- Job: hold a robot's battery pack down and sideways on a flat steel shelf. The pack must still slide out to the rear with this part in place.
- Pack: 150 mm wide, 116 mm deep, 60 mm high, 2.4 kg. Rubber stops already hold it front and rear.
- Datum: middle of the pack's underside, on the shelf.
- Fixing points: four M4 studs standing 9 mm out of the shelf, 91 mm to each side and 11 mm ahead of and behind the middle.
- Foam pads, 5 mm thick, go between this part and the pack and grip well at 3.5 mm. Two lie on top, 37.5 mm to each side of the middle; one stands at each side.
- Room: cables pass 70 mm above the shelf; cable grommets begin 103 mm to each side.
- Load: 24 N if the robot lies upside down, taken five times for a fall.
- 300 a year, indoors.

This is a bridge over the pack, open at front and rear so that the pack slides through. I bend it from one strip of 2 mm mild steel, 40 mm wide, with four bends and no welding. Zinc plating is enough indoors.

The inside stands 3.5 mm off the pack at the top and both sides, so the 5 mm pads are squeezed by 1.5 mm. The top reaches 65.5 mm, below the cables. The feet end 98 mm from the middle, short of the grommets.

In a fall the pack pushes with 118 N, or 59 N at each top pad. That acts 42 mm from the leg: 2.5 N m on a section of 26.7 mm³, or 93 MPa. The steel yields at 235 MPa.

The 4.5 mm holes sit clear of the bends, so the nuts lie flat.

The model, in build123d:

```python
"""Battery strap. It spans the pack along y, so y runs across the robot and x fore and aft."""

import math
from build123d import *

SIDES = (1, -1)  # both ways from the middle, along either axis
STANDING = (Align.CENTER, Align.CENTER, Align.MIN)
HANGING = (Align.CENTER, Align.CENTER, Align.MAX)
CLEAR = {2.5: 2.9, 3: 3.4, 4: 4.5, 5: 5.5, 6: 6.6}  # clearance holes
BATTERY = (150, 116, 60)
PAD_GAP = 3.5
STRAP_T, STRAP_W, STRAP_FOOT, STRAP_HOLES = 2, 40, 98, (182, 22)


def grid(across, along, x=0, y=0):
    return [(x + i * across / 2, y + k * along / 2) for k in (SIDES if along else (0,)) for i in (SIDES if across else (0,))]


def on(place, spots, z=0, flipped=False):
    return [place * Pos(u, v, z) * Rot(180 * flipped, 0, 0) for u, v in spots]


def drill(places, d, depth, point=False):
    """Holes in the open part, down from each place; blind ones may end in the drill's point."""
    with Locations(*places):
        Cylinder(d / 2, depth, align=HANGING, mode=Mode.SUBTRACT)
    if point:
        tip = d / 2 / math.tan(math.radians(59))
        with Locations(*[p * Pos(0, 0, -depth) * Rot(180, 0, 0) for p in places]):
            Cone(d / 2, 0, tip, align=STANDING, mode=Mode.SUBTRACT)


def bent_section(middle, thickness):
    """The side view of a bent sheet, from the (y, z) corners of its middle line; the inside radius is one thickness."""
    with BuildSketch(Plane.YZ) as section:
        with BuildLine():
            FilletPolyline(*middle, radius=1.5 * thickness)
        trace(line_width=thickness)
    return section.sketch


def strap_line():
    leg, top = BATTERY[0] / 2 + PAD_GAP + STRAP_T / 2, BATTERY[2] + PAD_GAP + STRAP_T / 2
    return [(-STRAP_FOOT, STRAP_T / 2), (-leg, STRAP_T / 2), (-leg, top), (leg, top), (leg, STRAP_T / 2), (STRAP_FOOT, STRAP_T / 2)]


with BuildPart() as strap:
    extrude(bent_section(strap_line(), STRAP_T), STRAP_W / 2, both=True)
    drill(on(Pos(), grid(*STRAP_HOLES[::-1]), STRAP_T), CLEAR[4], STRAP_T)

result = strap.part
```
